This is the joint piece between a vacuum's nozzle and its wand. It must carry air, and two 1 mm mains wires kept out of that air. Datum: the tilt axis is Y; X runs up the wand, Z to its front.

- Tilt: 100° in round seats, 32.4 mm across, in walls from |Y| 20.5 to 22.5. Felt rings, 38 × 31 × 3.5 mm, seal against the seats' inner faces. Air arrives at the −Y end, wires at the +Y end.
- Twist: 83° each way about an axis that crosses X 40 and leans 20° back from the wand. The wand's half is a disc whose hub ends 0.7 mm beyond the joint's plane. A split ring clasps both rims: 23.5 mm inside radius, lips in to 21.5, their faces 5.55 mm from the plane. A felt, 34 × 29.5 × 2 mm, goes between the hubs. The ring has two stop lugs, at ±Z, 2.6 mm wide, at radius 21 to 24, and 1 to 3.2 mm from the plane on the nozzle's side.
- The wand's air bore is 27 mm.

Loads: 60 N along the wand. 150,000 a year.

A hollow tee answers both motions: its crossbar tilts in the nozzle and its stem ends in the twist joint's disc. It is moulded in flame-retardant ABS, with cores drawn from the stem and from both ends of the crossbar.

The trunnions are 32 mm across, 0.2 mm free all round. Flanges at |Y| 18 leave 2.5 mm for the 3.5 mm felts, which seal and steady the nozzle.

A wall of about 2 mm shuts the +Y end off from the air. The stem is 31 mm outside with a bore of at least 26.5 mm. One corner is squared out to hold a wire hole beside the air, 3.7 mm wide at the disc and 3 mm at the crossbar.

The disc's rim is 46.6 mm across and 1.8 mm thick, with 0.15 mm of play under the ring's lip. Its hub stops 0.7 mm short of the joint's plane, so the felt is squeezed from 2 to 1.4 mm. The space round the hub takes a slack loop of wire. A small rib there, on the −Y side, meets one lug or the other and ends the twist.

The model, in FreeCAD:

```python
"""Swivel. A hollow tee that tilts in the nozzle."""

import FreeCAD as App
import Part
from FreeCAD import Vector
from math import cos, radians, sin, tan

TRUNNION_D = 32
BRANCH_D = 31
BRANCH_BORE = 27.4
FLANGE_R = 19
TWIST_AT = 40
TWIST_LEAN = 20
DISC_R = 23.3
TWIST = App.Placement(
    Vector(TWIST_AT, 0, 0),
    App.Rotation(
        Vector(0, 1, 0),
        Vector(sin(radians(TWIST_LEAN)), 0, cos(radians(TWIST_LEAN))),
        Vector(cos(radians(TWIST_LEAN)), 0, -sin(radians(TWIST_LEAN))),
        "ZXY",
    ),
)  # its axis leans from the wand's, so that a turn of the wrist steers the nozzle
WIRE_WAY = (12.3, 12.3)


def polygon_face(points):
    return Part.Face(Part.makePolygon([*points, points[0]]))


def rod(d, length, foot, direction, draft):
    """Diameter d at its foot, narrowing along its length by the draft."""
    tip_r = d / 2 - length * tan(radians(draft))
    return Part.makeCone(d / 2, tip_r, length, Vector(*foot), Vector(*direction))


def twist_disc():
    """Faces the wand's disc inside the split ring; the wires lie in a slack loop round the two hubs"""
    profile = [(0, -0.7), (17, -0.7), (17, -3.1), (DISC_R, -3.6), (DISC_R, -5.4), (0, -7.4)]
    face = polygon_face([Vector(x, 0, z) for x, z in profile])
    disc = face.revolve(Vector(0, 0, 0), Vector(0, 0, 1), 360)
    disc.Placement = TWIST
    return disc


def swivel_bores():
    """The air turns into the -Y trunnion; the +Y one is walled off, and carries the wires"""
    wet = polygon_face(
        [Vector(-20, y, z) for y, z in [(-30, -20), (14, -20), (14, 5.5), (-0.5, 20), (-30, 20)]]
    ).extrude(Vector(40, 0, 0))
    dry = polygon_face(
        [Vector(-20, y, z) for y, z in [(16, -20), (30, -20), (30, 20), (2, 20), (16, 6)]]
    ).extrude(Vector(40, 0, 0))
    end = TWIST_AT + 10
    return (
        rod(BRANCH_BORE, end, (end, 0, 0), (-1, 0, 0), 0.5),
        rod(3.8, end - 3, (end, *WIRE_WAY), (-1, 0, 0), 0.5),
        rod(28.4, 20, (0, 25, 0), (0, -1, 0), 0.5).common(dry),
        rod(28.4, 40, (0, -25, 0), (0, 1, 0), 0.5).common(wet),
    )


r = BRANCH_D / 2
half = [(TRUNNION_D / 2, 25), (TRUNNION_D / 2, 18), (FLANGE_R, 18), (FLANGE_R, 16.5), (17.5, 15.7)]
outline = [(0, 25), *half, *[(x, -y) for x, y in reversed(half)], (0, -25)]
swivel = polygon_face([Vector(x, y, 0) for x, y in outline]).revolve(Vector(0, 0, 0), Vector(0, 1, 0), 360)

branch = Part.makeCylinder(r, 60, Vector(0, 0, 0), Vector(1, 0, 0))
wire_corner = polygon_face(
    [Vector(0, y, z) for y, z in [(2, 2), (r - 0.15, 2), (r - 0.3, r - 0.3), (2, r - 0.15)]]
).extrude(Vector(60, 0, 0))
corner = Vector(30, r - 0.3, r - 0.3)
outer_edge = min(wire_corner.Edges, key=lambda e: e.CenterOfMass.distanceToPoint(corner))
wire_corner = wire_corner.makeFillet(2.8, [outer_edge])
swivel = swivel.fuse(branch).fuse(wire_corner).removeSplitter()

beyond = Part.makeBox(80, 80, 44.5, Vector(-40, -40, -4.5))
beyond.Placement = TWIST
swivel = swivel.cut(beyond)

# the rib stops the twist
rib = Part.makeBox(DISC_R - 0.3 - 16, 2.5, 2.8, Vector(0.3 - DISC_R, -2.5 / 2, -4))
rib.Placement = TWIST
swivel = swivel.fuse(twist_disc()).fuse(rib).removeSplitter()

for bore in swivel_bores():
    swivel = swivel.cut(bore)

result = swivel.removeSplitter()
Part.show(result)
```
